- Job: catch drips under a water station's spout and carry the cup, either on the table or 93 mm higher for small cups.
- Datum: table top, bay centre, and the cup wall's face at its foot (y = 0, forward negative); mm.
- Cup wall: 2.8 thick, leans back 0.5°. Its foot is at z 9, with an opening 62 wide up to z 11.5.
- Base behind that opening: z 6 to 9, its front edge at y 1; a notch 50 wide, open to the front, reaches back to y 7.2.
- Upper place: a slot in the wall, 62 wide, z 102 to 108, with 10 free behind the wall.
- Bay: x −63 to 63. The spout's axis is at y −44.
- Grille on top: 118.8 × 82.5, 1 thick, front corners of radius 20.4; it must lie flush and not sag.
- Load: a full mug of 0.8 kg in either place. The tray must hang level.
- Hold at least 60 ml; washed by hand.
- 60,000 a year, no tools to move it.

A tongue with a lip serves both places: it slides into the base's notch, or hangs over the lower edge of the upper slot.

- The tongue is 58 mm wide and 2 mm thick. Its lip is 48 mm wide and drops 3 mm behind the wall.
- Two heels bear on the wall below the slot and keep the hung tray level. The mug's 8 N acts 44 mm out, and lip and heels are about 7.5 mm apart, so the lip holds 8 × 44 / 7.5 = 47 N. The tongue beside it bends most, at 47 × 2.5 / 39 mm³ = 3.0 MPa, little for ABS.
- The tray is 122 mm wide and 11.5 mm high. It holds about 75 ml.
- A step 1.2 mm deep takes the grille flush, and two ribs support its middle.

It is injection-moulded in ABS, with sides drafted 1°.

The part in FreeCAD (millimetres):

```python
"""Drip tray. Here the cup wall's face, the brief's y = 0, lies at y = 68 (CUP_Y); x and z are the brief's."""

from math import radians, tan
import FreeCAD as App
import Part
from FreeCAD import Vector

DRAFT = 0.5  # degrees, where a call gives no other
WALL = 2.8
PLAY = 0.3
BOTTOM = 9
CUP_Y = 68
EDGE_R = 2
TRAY_W, TRAY_FRONT, TRAY_H, TRAY_R, TRAY_WALL, TRAY_RIM = 122, -18, 11.5, 22, 2.4, 1.4
GRILLE_Z = 10.3
SLIT_GAP = 30
SLIT_Y = 26.5
HOOK_W, HOOK_LIP, HOOK_Y, HOOK_T, HOOK_DROP, HEEL_X, HEEL_W = 58, 48, CUP_Y + 4.2, 2, 3, 38, 10  # slides onto the base, or hangs in the upper slot


def lean(height, draft=DRAFT):
    return abs(height) * tan(radians(draft))


def pad(x, w, y0, y1, z0, z1, draft=DRAFT):
    """A block centred on x, from z0 to z1, narrowing by the draft."""
    wires = []
    for z, by in ((z0, 0), (z1, lean(z1 - z0, draft))):
        left, right = x - w / 2 + by, x + w / 2 - by
        front, back = y0 + by, y1 - by
        wires.append(Part.makePolygon([
            Vector(left, front, z),
            Vector(right, front, z),
            Vector(right, back, z),
            Vector(left, back, z),
            Vector(left, front, z),
        ]))
    return Part.makeLoft(wires, True, True)


def nearest_edge(shape, point):
    return min(shape.Edges, key=lambda e: (e.CenterOfMass - point).Length)


def tray_pad(by, z0, z1, draft=DRAFT):
    """The tray's plan moved inward by a wall's thickness, as a block with rounded corners."""
    w, y0, y1 = TRAY_W - 2 * by, TRAY_FRONT + by, CUP_Y - PLAY - by
    body = pad(0, w, y0, y1, z0, z1, draft)
    mid = lean(z1 - z0, draft) / 2
    x, z = w / 2 - mid, (z0 + z1) / 2
    for y, r in ((y1 - mid, max(EDGE_R - by, 0.5)), (y0 + mid, TRAY_R - by)):
        corners = [nearest_edge(body, Vector(-x, y, z)), nearest_edge(body, Vector(x, y, z))]
        body = body.makeFillet(r, corners)
    return body


tray = tray_pad(0, TRAY_H, 0, draft=1)
underside = min(tray.Faces, key=lambda f: f.CenterOfMass.z)
tray = tray.makeFillet(1.5, underside.Edges)
tray = tray.cut(tray_pad(TRAY_RIM, TRAY_H, GRILLE_Z))
tray = tray.cut(tray_pad(TRAY_WALL, GRILLE_Z, 2, draft=1))

for x in (-SLIT_GAP / 2 + 4, SLIT_GAP / 2 - 4):  # ribs under the grille
    tray = tray.fuse(pad(x, 1.6, SLIT_Y - 25, SLIT_Y + 25, 2, GRILLE_Z))

hook = Part.makeBox(
    HOOK_W, HOOK_Y + HOOK_T - (CUP_Y - 1), HOOK_T, Vector(-HOOK_W / 2, CUP_Y - 1, BOTTOM)
)
tray = tray.fuse(hook)
tray = tray.fuse(pad(0, HOOK_LIP, HOOK_Y, HOOK_Y + HOOK_T, BOTTOM, BOTTOM - HOOK_DROP))

for x in (-HEEL_X, HEEL_X):  # bear on the wall under the upper slot, so that the tray hangs level
    tray = tray.fuse(pad(x, HEEL_W, CUP_Y - TRAY_WALL, HOOK_Y - WALL + 0.1, 0, BOTTOM, draft=11.5))

result = tray.removeSplitter()
Part.show(result)
```
